This seal closes the joint between a steel enclosure and its plastic lid on a crane hoist, to IP55 against dust and spray. All positions count from the middle of the lid. Both flat rims share one outline: 356 x 302 mm, widened to 384 mm at four corner ears. The steel rim's opening is 332 x 266 mm, and the lid's is 338 x 282 mm. Four M5 screws at 183 mm across and 122 mm up from the middle pull the lid down onto loose steel washers, 9 mm across and 2 mm thick, which set the gap between the rims. The lid is opened for service and must seal again. Each hoist has two enclosures, which makes 1,200 seals a year.

The rims are wide and flat, but a moulded lid is never quite true. A soft flat gasket follows it at low force; a solid rubber one would bow the lid between its four screws.

I choose closed-cell EPDM foam, 3 mm thick. The washers stop the lid at 2 mm, so the foam is squeezed by a third whatever the screw's torque, and can recover when the lid is opened. Closed cells don't soak up water.

The outline follows the rims, ears included, and the opening matches the steel rim's 332 x 266 mm. The narrowest band is 12 mm, of which the lid's rim presses 9. The screw holes are 9.4 mm, so the washers stand inside them on the steel rim. The seal is cut in one piece from sheet, with no joint to leak.

The model, in build123d:

```python
"""Lid seal."""

from math import radians, sin, tan
from build123d import *

BOX_W = 340
BOX_H = 274
RIM_W, RIM_H, LID_SCREW = 384, 302, (183, 122)
LID_W = 344
LID_R = 30
FOAM_T = 3
FOAM_GAP = 2
DISTANCE_WASHER = (9, 5.3, FOAM_GAP)  # the lid's screws tighten on these, and not on the foam
CUT = Mode.SUBTRACT
LID_SCREWS = [(x * LID_SCREW[0], y * LID_SCREW[1]) for x in (-1, 1) for y in (-1, 1)]


def outline(corners, chamfer=0):
    """A polygon. A corner (x, y, r) is rounded; with a chamfer, its square outer corners are broken."""
    if sum(a[0] * b[1] - b[0] * a[1] for a, b in zip(corners, [*corners[1:], corners[0]])) < 0:
        corners = corners[::-1]
    points, stops = [Vector(*c[:2]) for c in corners], []
    for k, (corner, p) in enumerate(zip(corners, points)):
        back, ahead = points[k - 1] - p, points[(k + 1) % len(points)] - p
        a, b = back.normalized(), ahead.normalized()
        half = radians(a.get_angle(b)) / 2
        if len(corner) > 2:
            r = corner[2]
            stops.append((p + a * (r / tan(half)), p + (a + b).normalized() * (r / sin(half) - r), p + b * (r / tan(half))) if r else (p,))
        elif chamfer and p.X > 0 and abs(a.dot(b)) < 1e-6 and b.cross(a).Z > 0 and min(back.length, ahead.length) > 2.5 * chamfer:
            stops.append((p + a * chamfer, p + b * chamfer))
        else:
            stops.append((p,))
    edges = []
    for stop, after in zip(stops, stops[1:] + stops[:1]):
        if len(stop) > 1:
            edges.append(Edge.make_three_point_arc(*stop) if len(stop) == 3 else Edge.make_line(*stop))
        if (stop[-1] - after[0]).length > 1e-6:
            edges.append(Edge.make_line(stop[-1], after[0]))
    return Face(Wire(edges))


def circles(points, d, mode=CUT):
    with Locations(*points):
        Circle(d / 2, mode=mode)


def rim_outline():
    """The lid's rim: narrow all round, with an ear at each screw."""
    x, y, ear = LID_W / 2 + 6, RIM_H / 2, LID_SCREW[1] - 22
    quarter = [(x, ear - 16, 10), (RIM_W / 2, ear, 8), (RIM_W / 2, y, 12)]
    half = [(a, -b, r) for a, b, r in quarter[::-1]] + quarter
    return outline(half + [(-a, -b, r) for a, b, r in half])


hole = DISTANCE_WASHER[0] + 0.4
t = FOAM_T

with BuildPart() as frame:
    with BuildSketch():
        add(rim_outline())
        RectangleRounded(BOX_W - 8, BOX_H - 8, LID_R - 6, mode=CUT)
        circles(LID_SCREWS, hole)
    extrude(amount=t)

result = frame.part
```
